- Base plate of a gripping holder in a pipe robot: the rest of the holder is stacked on it. 10 a year.
- Datum: holder axis; z = 0 is the face toward the robot's body; +y (90°) points to the ring's air tee.
- Three M3 spacers meet z = 0 at radius 19.5 mm, at 90, 210 and 330°. Their screws come from the other side, with 5.6 mm heads.
- Four long M3 screws at x, y = ±10.5 mm must stand by themselves during assembly.
- Three 4 mm air tubes, at 0, 120 and 240°, cross z = 0 at radius 8.3 mm, slanting 34° outward toward the body.
- An air fitting 10 mm across passes at (0, 30).
- Hooks 3 mm thick at 0, 180 and 270° snap into the z = 0 face: tips at radius 21.5 to 24 mm, 1.5 mm deep. Their shoulders need a rim at radius 27.5 mm.
- Load: 44 N along the axis, from screws to spacers. Wet.

Every feature goes straight through, so the plate is laser-cut from 3 mm acetal, which does not rust and gives a little as hooks snap in. The four screw holes are then drilled and tapped M3 in a jig. Six turns of thread hold the screws upright while the holder is stacked.

The centre hole is 22 mm. The slanting tubes reach 8.3 + 2 / cos 34° = 10.7 mm from the axis, just inside it.

The outline is a 55 mm disc with a notch 33 mm wide on the tee's side. In the notch a tongue 11 mm wide carries the spacer at 90° and stops at y = 24.5, 0.5 mm short of the air fitting. Three clearance holes of 3.4 mm take the spacer screws, at 44 / 3 = 15 N each.

The hook slots are 3.4 mm wide, with small side ears, and leave 3.3 mm to the rim. Two curved windows start 18° from the lower spacer holes, so the screw heads keep their full seat.

The part in build123d (millimetres):

```python
"""Inner plate. The four long screws stand in tapped holes, so that the rest of the holder is stacked on them."""

import math
from build123d import *

SHEET = 3
M3 = 3
M3_HOLE = 3.4
SLOT_PLAY = 0.4
RIM_R = 19.5
NUT_ANGLES = (90, 210, 330)
PLATE_D = 55
INNER_HOLE_D = 22
SCREW_SQUARE = 21
NOTCH_W = 33
NOTCH_Y = 14.5
TONGUE_W, TONGUE_Y = 11, 24.5
WINDOW_R, WINDOW_ANGLES, SHORT_WINDOW_FROM = (18, 24), (200, 248), 228  # on the faces of the plates
HOOK_ANGLES, SLOT_EARS = (0, 180, 270), (1.7, 5.4)
HOOK_TIP = (21.5, 24)


def polar(r, angle):
    return r * math.cos(math.radians(angle)), r * math.sin(math.radians(angle))


HOLDER_SCREWS = [(x * SCREW_SQUARE / 2, y * SCREW_SQUARE / 2) for y in (1, -1) for x in (1, -1)]
SPACER_HOLES = [polar(RIM_R, a) for a in NUT_ANGLES]


def face_plate(hole_d, screw_d, window_from):
    """What the two plates of a holder share: screw holes, hook slots, windows, and the notch for the tee."""
    with BuildSketch() as window:
        with BuildLine():
            arcs = [CenterArc((0, 0), r, window_from, WINDOW_ANGLES[1] - window_from) for r in WINDOW_R]
            Line(arcs[0] @ 0, arcs[1] @ 0)
            Line(arcs[0] @ 1, arcs[1] @ 1)
        make_face()
        mirror(about=Plane.YZ)
    with BuildSketch() as plate:
        Circle(PLATE_D / 2)
        Circle(hole_d / 2, mode=Mode.SUBTRACT)
        add(window.sketch, mode=Mode.SUBTRACT)
        with Locations((0, NOTCH_Y)):
            Rectangle(NOTCH_W, PLATE_D, align=(Align.CENTER, Align.MIN), mode=Mode.SUBTRACT)
        with Locations(*HOLDER_SCREWS):
            Circle(screw_d / 2, mode=Mode.SUBTRACT)
        with Locations(*[Rot(0, 0, a) * Pos(HOOK_TIP[0] - SLOT_PLAY / 2) for a in HOOK_ANGLES]):
            Rectangle(HOOK_TIP[1] - HOOK_TIP[0] + SLOT_PLAY, SHEET + SLOT_PLAY, align=(Align.MIN, Align.CENTER), mode=Mode.SUBTRACT)
            Rectangle(*SLOT_EARS, align=(Align.MIN, Align.CENTER), mode=Mode.SUBTRACT)
    return plate.sketch


with BuildPart() as plate:
    with BuildSketch():
        add(face_plate(INNER_HOLE_D, M3, SHORT_WINDOW_FROM))
        with Locations((0, NOTCH_Y)):
            Rectangle(TONGUE_W, TONGUE_Y - NOTCH_Y, align=(Align.CENTER, Align.MIN))
        with Locations(*SPACER_HOLES):
            Circle(M3_HOLE / 2, mode=Mode.SUBTRACT)
    extrude(amount=SHEET)

result = plate.part
```
